A wrapping robot's front bogie is turned by an extension spring. This part anchors the spring's fixed end to the chassis.

- Stands on a flat steel nose plate. Heights are from that plate's top.
- Holds an M8 eye bolt, horizontal, 128.3 mm up. The eye's centre lies 30 mm ahead of the part's front face.
- The bolt is threaded from 20 to 60 mm behind the eye's centre. A 6.8 mm nut on each side of the part sets the spring.
- Pull: up to 690 N forward, swinging up to 11° sideways.
- Indoors, under a hood; both nuts must be reachable by spanner.
- 300 a year.

The pull acts 128 mm above the weld, so the part is a cantilever with 690 × 0.128 = 88 N m at its foot. A flat plate of 9.5 mm S235, laser-cut and welded upright across the pull, is enough. With a 60 mm foot the stress there is about 100 MPa against 235.

Bending falls toward the eye, so the sides taper to 28 mm at the top, and the spanner gets room. The 9 mm hole clears the M8 bolt. Plate and two nuts use 23 mm of the 40 mm thread, which leaves 17 mm for setting the spring.

CAD program (build123d, mm):

```python
"""Eye plate, drawn lying on its front face: y is the height above the nose plate's top, and z runs to the rear."""

from build123d import *

UP = (0, 0, 1)
T10 = 9.53
T13 = 12.7
CLEAR = {3: 3.4, 4: 4.5, 5: 5.5, 6: 6.6, 8: 9, 10: 11, 12: 13}
BOX_TOP = 255
NOSE_TOP = BOX_TOP + T13
SPRING_EYE = (-512, 50, 396)


def at(x, y, z, up=UP, along=None):
    return Location(Plane((x, y, z), x_dir=along, z_dir=up))


def outline(points, r=0, plane=Plane.XY):
    with BuildSketch(plane) as flat:
        Polygon(*points, align=None)
        if r:
            fillet(flat.vertices(), r)
    return flat.sketch


def holes(d, points, way=UP, length=60):
    with Locations(*[at(*(*p, 0)[:3], way) for p in points]):
        Cylinder(d / 2, length, mode=Mode.SUBTRACT)


with BuildPart() as plate:
    high = SPRING_EYE[2] - NOSE_TOP
    extrude(outline([(-30, 0), (30, 0), (14, high + 14), (-14, high + 14)], 2), T10)
    holes(CLEAR[8], [(0, high)])

result = plate.part
```
